Small photoelectric sensors on a crane's carriage watch for loads that hang over the pallet's edge, and one more looks up to see whether a pallet is there. Each needs a support.

- The sensor has an M18 × 1 threaded stub, 20 long, behind a body of 50 × 40 × 30. It weighs 70 g.
- The stub's axis lies 185 from a flat, painted steel wall of the carriage and parallel to it.
- Stored pallets pass 115 beyond that axis, so end no more than 25 past it.

The sensor's own weight is nothing, even in a 10 m/s² buffer stop. A fitter's hand is the real load: allow 200 N at the sensor. It must not be knocked out of line. Each crane has five, so 100 a year.

A flat arm with a round eye does this in one piece. It is laser cut from 9.53 mm S355, and its square end is welded to the carriage wall before painting.

The arm is 24 wide. A 200 N push square to the plate, its weaker way, makes 37 N m at the wall, about 100 MPa, so a careless hand doesn't bend it.

The eye is 40 in diameter, which leaves 11 of metal round the M18 × 1 thread and ends 20 past the sensor's axis. The thread is tapped straight into the plate. At a pitch of 1 it has nine turns, and half of the 20 mm stub stays free behind.

The blank is symmetrical, so one part serves left, right and the sensor that looks up.

The part in CadQuery (millimetres):

```python
"""Feeler arm; the origin lies on the sensor's axis, and the carriage wall is at x = -184.6."""

import cadquery as cq

T10 = 9.53
BEAM_TUBE = 152.4
POST_IN = 448
POST_W = BEAM_TUBE
POST_OUT = POST_IN + POST_W
FEELER_X = 785

part = (
    cq.Workplane("XY", origin=(POST_OUT - FEELER_X, 0, 0))
    .box(FEELER_X - POST_OUT, 24, T10, centered=(False, True, False))
    .union(cq.Workplane("XY").circle(40 / 2).extrude(T10))
    .cut(cq.Workplane("XY").circle(18 / 2).extrude(T10))
)

result = part
```
